- First gear on a motor shaft, driving a 3:1 helical reduction.
- Mating gear: 72 teeth, normal module 1, left-hand helix of 16.26 degrees, profile shift -0.4, on a parallel shaft 50 mm away. It covers 18 to 31 mm ahead of the motor's flange face, the datum.
- Motor shaft: 14 mm, ending 30 mm ahead. Its 5 x 5 x 12 mm key lies at 16 to 28 mm, and the end has an M5 thread.
- A spacer ends at 15.5 mm. A 20 mm washer under the end bolt must clamp the pinion against it.
- At assembly the pinion passes through a lip seal made for a 30 mm track, without touching the lip.
- 2.58 Nm at 1,370 rpm in either direction, 6,000 hours, in oil.
- Ordinary hobs only; 6,000 pieces a year.

The seal limits the outside, and the keyed shaft limits the inside. With 24 teeth of module 1 at 16.26 degrees the pitch diameter is 25 mm. A profile shift of +0.4, matching the gear's -0.4, thickens the tooth roots. It brings the tips to 27.8 mm, still inside the 30 mm seal track. Between the keyway's corners and the tooth roots 2.0 mm of steel remains.

The helix is right-hand. The tooth force is 2.58 / 0.0125 = 206 N, which is small, but each tooth meshes 1,370 x 60 x 6,000 = 490 million times. So 20MnCr5 is hobbed, case hardened for hard flanks, and ground in the bore.

The width is 15 mm. From the spacer it reaches 30.5 mm, half a millimetre past the shaft's end, so the washer presses on the pinion and not on the shaft. It overlaps the gear by 12.5 mm. Tooth ends are chamfered 1 mm to help the pair slide into mesh, and the teeth are 0.1 mm thin for backlash.

The part in CadQuery (millimetres):

```python
"""Pinion, from its outer face at z = 0, 30.5 mm ahead of the motor's flange face, to the spacer at z = 15."""

from math import acos, cos, degrees, pi, radians, sin, sqrt, tan
import cadquery as cq

EDGE = 0.5
KEY_W = 5
KEY_IN_HUB = 2.3
MODULE = 1
TEETH = 24
HELIX = 16.26
SHIFT = 0.4
WIDTH = 15
BACKLASH = 0.1
PRESSURE_ANGLE = 20
TOOTH_CHAMFER = 1
SHAFT_D = 14


def polar(d, angle):
    return (d / 2 * cos(radians(angle)), d / 2 * sin(radians(angle)))


def turned(outline):
    """All that lies between an outline of (diameter, z) points and the axis."""
    points = [(0, outline[0][1]), *[(d / 2, z) for d, z in outline], (0, outline[-1][1])]
    return cq.Workplane("XZ").polyline(points).close().revolve(360, (0, 0, 0), (0, 1, 0))


def through_bore(d, start, end):
    """Outline of a bore that is chamfered at both ends."""
    return [(d + 2 * EDGE, start), (d, start + EDGE), (d, end - EDGE), (d + 2 * EDGE, end)]


helix, pressure = radians(HELIX), radians(PRESSURE_ANGLE)
pitch_r = MODULE * TEETH / cos(helix) / 2
tip_r = pitch_r + MODULE * (1 + SHIFT)
root_r = tip_r - 2.25 * MODULE
base_r = pitch_r / sqrt(1 + (tan(pressure) / cos(helix)) ** 2)
thickness = MODULE * (pi / 2 + 2 * SHIFT * tan(pressure)) / cos(helix) - BACKLASH

# Degrees that the teeth turn over the face width.
twist = degrees(2 * WIDTH * sin(helix) / (MODULE * TEETH))


def involute(r):
    angle = acos(min(1, base_r / r))
    return tan(angle) - angle


def flank(tooth, side):
    radii = [root_r + (tip_r - root_r) * k / 5 for k in range(6)]
    halves = [degrees(thickness / (2 * pitch_r) + involute(pitch_r) - involute(r)) for r in radii]
    return [polar(2 * r, 360 * tooth / TEETH + side * half) for r, half in zip(radii, halves)]


section = cq.Workplane("XY").moveTo(*flank(0, -1)[0])
for tooth in range(TEETH):
    rising, falling = flank(tooth, -1), flank(tooth, 1)
    section = (
        section.spline(rising[1:], includeCurrent=True)
        .lineTo(*falling[-1])
        .spline(falling[-2::-1], includeCurrent=True)
        .lineTo(*flank(tooth + 1, -1)[0])
    )

small, large, reach = 2 * (tip_r - TOOTH_CHAMFER), 2 * (tip_r + TOOTH_CHAMFER), 2 * TOOTH_CHAMFER
blank = turned([(small, 0), (large, reach), (large, WIDTH - reach), (small, WIDTH)])
keyway = cq.Workplane("XY").box(SHAFT_D / 2 + KEY_IN_HUB, KEY_W, WIDTH, centered=(False, True, False))

result = (
    section.close()
    .twistExtrude(WIDTH, twist)
    .intersect(blank)
    .cut(turned(through_bore(SHAFT_D, 0, WIDTH)))
    .cut(keyway)
)
```
